Design the small fin under the tail of a toy shark. It is there for looks, in white against a teal tail, and must survive handling in the pool.

Measured in mm from the tail link's front hinge axis (x aft) and the tail's centre line (z up):
- The link's underside slopes from about z -12.5 at x 8 to -10.7 at x 22. The fin must meet it without a visible gap.
- A slot through the link's keel, which is about 3.4 mm thick there, is centred at x 15, on the middle plane. It is 7.3 long and 1.3 wide with round ends.
- Inside, a foam float begins at z -8, and nothing may touch it.
- The fin goes in from below and is glued at the bench.
- 100,000 a year.

The colour break makes this a separate piece, and glue holds it, so the slot only has to locate it. I give the fin a tab 7.2 mm long and 1.2 mm thick, which leaves 0.1 mm for glue. The tab ends at z -9.5, so it reaches about 2 mm into the keel and stays 1.5 mm short of the float.

The top of the fin is cut to the link's own outer surface, so it seats all round the slot and hides it. It hangs to z -22.5, about 11 mm below the skin, and sweeps aft.

It is injection moulded in ABS like any small solid part at this volume. The blade is under 3 mm thick at the root and about 1 mm at the tip. Its sections thin toward both edges, so the mould parts on the middle plane and needs no slides. The gate sits on the tab, where the link hides its mark.

CAD program (CadQuery, mm):

```python
"""Anal fin."""

import math
import cadquery as cq

THIN = 1.2
DRAFT = 1.0
ANAL = ((-22.5, 16.8, 19, 0.5), (-22, 15.6, 19.5, 0.8), (-19.7, 12.4, 20.2, 1.0), (-16, 9, 21, 1.2), (-9, 7.6, 22.5, 1.5))
ANAL_TAB = ((12, 0), (18, 0))
ANAL_TAB_Z = (-14, -9.5)
TAIL = (
    (135, 25.8, 23.6, -29, 2.0, 3.2, 0.6), (149, 24.4, 23.2, -27.2, 2.0, 3.2, 0.6), (170, 21.4, 22.3, -24.6, 2.0, 3.2, 0.5),
    (187, 18.2, 21, -21.8, 2.1, 3.0, 0.2), (209, 14.2, 16.5, -17.2, 2.2, 2.9, 0), (232, 11, 12.9, -13.6, 2.3, 2.8, 0),
    (261, 7.8, 9.2, -9.9, 2.5, 2.8, 0), (276, 6.6, 7.7, -8.3, 2.7, 2.9, 0), (292, 5.6, 6.7, -7, 3.0, 3.0, 0), (302, 5, 6.1, -6.3, 3.0, 3.0, 0),
)
HINGE_X = tuple(sum((149, 38, 22, 23, 29, 15, 16)[:k + 1]) for k in range(7))
EDGES = ((5.5, -14, 4.5, 9, 7, 3.4), (5, -6.5, 3.4, 6.5, 2.8, 3.2), (6, -3, 3.8, 5, 1.6, 1.8), (5, -2.2, 2.8, 3.9, 1.7, 1.8),
         (4.2, -2.8, 2.2, 2.7, 1.3, 1.3), (3.8, -0.8, 2, 2.3, 1.3, 1.3), (3.4, 2.7, 1.3, 2, 1.3, 1.3))


def tan(degrees):
    return math.tan(math.radians(degrees))


def totals(steps):
    """The distance run at the start and after each step."""
    run = [0]
    for step in steps:
        run.append(run[-1] + step)
    return run


def even(rows, count):
    """Rows at even steps, on smooth curves that pass through the given ones and never overshoot them."""
    steps = [math.hypot(b[0] - a[0], max(abs(v - u) for u, v in zip(a[1:4], b[1:4]))) for a, b in zip(rows, rows[1:])]
    rates = [[(v - u) / h for u, v in zip(a, b)] for a, b, h in zip(rows, rows[1:], steps)]
    slopes = [rates[0], *([2 * p * q / (p + q) if p * q > 0 else 0 for p, q in zip(a, b)] for a, b in zip(rates, rates[1:])), rates[-1]]
    run, out = totals(steps), []
    for i in range(count):
        s = run[-1] * i / (count - 1)
        k = min(sum(r <= s for r in run), len(steps)) - 1
        h, t = steps[k], (s - run[k]) / steps[k]
        out.append(tuple((1 + 2 * t) * (1 - t) ** 2 * a + t * (1 - t) ** 2 * h * p + t * t * (3 - 2 * t) * b + t * t * (t - 1) * h * q
                         for a, b, p, q in zip(rows[k], rows[k + 1], slopes[k], slopes[k + 1])))
    return tuple(out)


def row_at(rows, x):
    """The sizes of a lofted body at x."""
    fine = even(rows, 400)
    k = min(max(sum(row[0] < x for row in fine), 1), len(fine) - 1)
    a, b = fine[k - 1], fine[k]
    t = min(max((x - a[0]) / (b[0] - a[0]), 0), 1)
    return tuple(u + t * (v - u) for u, v in zip(a, b))


def arch(centre, across, up, power, steps=14):
    """Half an outline, from centre + across over centre + up to centre - across. Power 2 is an ellipse; it leans in for draft."""
    centre, across, up = cq.Vector(centre), cq.Vector(across), cq.Vector(up)
    half, high = across.Length, up.Length
    lean = min(tan(2 * DRAFT) * high, half / 2)
    fine = []
    for k in range(401):
        c, rise = math.cos(k * math.pi / 400), math.sin(k * math.pi / 400) ** (2 / power) if 0 < k < 400 else 0
        side = math.copysign(abs(c) ** (2 / power), c)
        fine.append(complex((half - lean * rise) * side, high * rise))
    run = totals(abs(b - a) for a, b in zip(fine, fine[1:]))
    points = []
    for k in range(steps + 1):
        s = run[-1] * k / steps
        i = min(sum(r <= s for r in run), 400) - 1
        way = (fine[i + 1] - fine[i]) / abs(fine[i + 1] - fine[i])
        p = fine[i] + way * (s - run[i])
        points.append(centre + across * (p.real / half) + up * (p.imag / high))
    ends = [(up * way - across * (lean / half)).normalized() * (run[-1] / steps) for way in (1, -1)]
    return cq.Edge.makeSpline(points, tangents=ends, parameters=list(range(steps + 1)), scale=False)


def foil(z, front, rear, half):
    """A level section of an upright fin, thickest ahead of its middle."""
    turns = [(k + 0.5) * math.pi / 12 for k in range(5, 29)]
    points = [cq.Vector((front + rear - (rear - front) * math.cos(t)) / 2, half * math.sin(t) * (1 + 0.25 * math.cos(t)), z) for t in turns]
    return cq.Wire.assembleEdges([cq.Edge.makeSpline(points, periodic=True, parameters=list(range(25)))])


def upright_fin(rows, count=16):
    return cq.Workplane(obj=cq.Solid.makeLoft([foil(*row) for row in even(rows, count)]))


def tail_body(ring):
    """The length of the tail that a ring (1 to 5) is cut from."""
    start, end = HINGE_X[ring] + EDGES[ring][1], HINGE_X[ring + 1] + EDGES[ring + 1][0] + 1
    sections = []
    for k in range(6):
        x = start + (end - start) * k / 5
        _, half, top, bottom, above, below, _ = row_at(TAIL, x)
        centre = (x - HINGE_X[ring], 0, 0)
        sections.append(cq.Wire.assembleEdges([arch(centre, (0, half, 0), (0, 0, top), above),
                                               arch(centre, (0, -half, 0), (0, 0, bottom), below)]))
    return cq.Workplane(obj=cq.Solid.makeLoft(sections))


def slot(start, end, width, z0, z1):
    """An upright tab with round ends about two points, along x."""
    middle = [(a + b) / 2 for a, b in zip(start, end)]
    return (
        cq.Workplane("XY", origin=(*middle, z0))
        .slot2D(end[0] - start[0] + width, width)
        .extrude(z1 - z0)
    )


result = (
    upright_fin(ANAL)
    .cut(tail_body(3))
    .union(slot(*ANAL_TAB, THIN, *ANAL_TAB_Z))
)
```
